Under the deck of a warehouse robot lies its electronics bay, open at the top. A lid must keep dust, labels and dropped screws out.

- Datum: the top of the steel frame, on the robot's vertical centreline.
- The opening in the shell is 532 mm wide and 745 mm long. The shell's top lies 15 mm below the datum at the sides, and falls to about 17 mm toward the ends.
- Four deck supports, 24 mm across, rise through the lid 200 mm to each side and 225 mm fore and aft.
- M4 threads in the frame: four at 200 mm to each side and 120 mm fore and aft; two on the centreline, 225 mm fore and aft.
- The deck's end rails hang to 4 mm above the datum, and its side rails stand 289 mm out.
- The lid comes off for service once the deck is removed.
- No load but its own weight; IP20.
- 150 a year.

A shallow lid with one open side is a natural vacuum forming, and at 150 a year the tool stays cheap. I use black ABS, 2.7 mm thick. Lying on the frame, it passes 1.3 mm under the deck's end rails.

The lid is 550 x 810 mm at its lower edge, so it laps the opening by 9 mm at the sides and about 32 mm at the ends. It stays 14 mm inside the deck's side rails. Its rim comes down to 0.5 mm above the shell at the sides and about 2 mm at the ends, without resting there. The rim also stiffens the long overhangs beyond the frame. It leans 3° so that the part leaves the tool.

Four 30 mm holes clear the deck supports by 3 mm all round, which absorbs the welded frame's error. Six 5 mm holes take the M4 screws. All holes are routed after forming.

The model, in FreeCAD:

```python
"""Top cover. Here z = 0 is the floor under the robot; the brief's datum, the top of the frame, lies at z = 402."""

import math
import FreeCAD as App
import Part
from FreeCAD import Vector

Z = Vector(0, 0, 1)
LEFT, RIGHT, FRONT, REAR = 1, -1, -1, 1
SIDES, ENDS = (LEFT, RIGHT), (FRONT, REAR)
CORNERS = [(s, e) for e in ENDS for s in SIDES]
POST_X = 200
POST_Y = 225
FRAME_TOP = 402
FORM_DRAFT = 3
TOP_X, TOP_Y, TOP_R, TOP_Z, TOP_WALL = 275, 405, 45, 387.5, 2.7
TOP_SCREW_Y = 120
TOP_SCREWS = [(s * POST_X, e * TOP_SCREW_Y) for s, e in CORNERS] + [(0, e * POST_Y) for e in ENDS]


def rods(d, starts, way, length):
    """Cylinders that run from each start along way."""
    return [Part.makeCylinder(d / 2, length, p, way) for p in starts]


def holes(shape, d, starts, way, depth):
    return shape.cut(rods(d, starts, way, depth))


def level(points, z):
    """A pattern of (x, y) at height z."""
    return [Vector(x, y, z) for x, y in points]


def rounded_rectangle(x, y, r, z):
    """A wire at height z, with half sizes x and y and corner radius r."""
    cx, cy = x - r, y - r
    return Part.Wire([
        Part.makeLine(Vector(x, -cy, z), Vector(x, cy, z)),
        Part.makeCircle(r, Vector(cx, cy, z), Z, 0, 90),
        Part.makeLine(Vector(cx, y, z), Vector(-cx, y, z)),
        Part.makeCircle(r, Vector(-cx, cy, z), Z, 90, 180),
        Part.makeLine(Vector(-x, cy, z), Vector(-x, -cy, z)),
        Part.makeCircle(r, Vector(-cx, -cy, z), Z, 180, 270),
        Part.makeLine(Vector(-cx, -y, z), Vector(cx, -y, z)),
        Part.makeCircle(r, Vector(cx, -cy, z), Z, 270, 360),
    ])


def top_body(wall, past=0.0):
    slope = math.tan(math.radians(FORM_DRAFT))
    flare, top = past * slope - wall, FRAME_TOP + TOP_WALL - wall
    bottom = TOP_Z - past
    profiles = []
    for z in (bottom, top):
        grow = flare - (z - bottom) * slope
        profiles.append(rounded_rectangle(TOP_X + grow, TOP_Y + grow, TOP_R + grow, z))
    body = Part.makeLoft(profiles, True, True)
    rim = [e for e in body.Edges if e.CenterOfMass.z > top - 0.01]
    return body.makeFillet(5.8 - wall, rim)


outer, inner = top_body(0), top_body(TOP_WALL, 5)
cover = outer.cut(inner)
cover = holes(cover, 30, level([(s * POST_X, e * POST_Y) for s, e in CORNERS], FRAME_TOP), Z, 5)
cover = holes(cover, 5, level(TOP_SCREWS, FRAME_TOP), Z, 5)

result = cover
Part.show(result)
```
